A rubber track is tensioned by pushing its front idler forward. Please design the side member that carries the push to the idler's axle; two work side by side in each track.

Datum is the axle, a 30 mm pin. The idler's hub is 76 mm wide and turns between the two members, with 1 mm free on each side. The frame around them is 110 mm wide inside, and they must slide in it. The push arrives through a steel plate 108 mm wide and 80 mm high. Its front face is 142 mm behind the axle and its middle 12 mm above it. Stay within 100 mm above and below the axle, clear of the track's guide lugs.

The track can load one idler with 14.5 kN. Mud and grit get everywhere. Quantity: 600 a year.

Each member takes half of 14.5 kN, about 7.3 kN, in compression. I cut it from 15 mm S355 plate. Two of these outside the hub and its play make 78 + 30 = 108 mm, which leaves 1 mm to the frame on each side.

The eye has a 32 mm radius round the finished 30 mm hole. Bearing pressure is 7,300 / (30 × 15) = 16 MPa, low enough for plain structural steel under a pin that does not turn.

From the eye the outline runs back 142 mm to a straight edge 56 mm deep, which is welded to the push plate. It stops 4 mm above that plate's lower edge, so a fillet has somewhere to sit. The holes are bored in line after welding, because the pin has to pass both arms. A plate cut to the finished 30 mm would have nothing left to bore, so the program draws it as it goes to the welder, with a 26 mm hole. That leaves 2 mm all round.

The part in CadQuery (millimetres):

```python
"""Yoke arm."""

from math import acos, atan2, cos, hypot, sin
import cadquery as cq

SMALL_PIN = 30
YOKE_T, YOKE_H, YOKE_L, YOKE_PLATE_H = 15, 64, 142, 80
TENSIONER_RISE = 12
BORE_STOCK = 2  # left all round the hole, which is bored to SMALL_PIN in line after welding

radius = YOKE_H / 2
low = TENSIONER_RISE - YOKE_PLATE_H / 2 + 4

# The lower side runs from the bottom corner to touch the round end at this angle
tangent = atan2(-low, YOKE_L) - acos(-radius / hypot(YOKE_L, low))

arm = (
    cq.Workplane("XY")
    .moveTo(0, radius)
    .lineTo(-YOKE_L, radius)
    .lineTo(-YOKE_L, low)
    .lineTo(radius * cos(tangent), radius * sin(tangent))
    .threePointArc((radius, 0), (0, radius))
    .close()
    .moveTo(0, 0)
    .circle(SMALL_PIN / 2 - BORE_STOCK)
    .extrude(YOKE_T)
)

result = arm
```
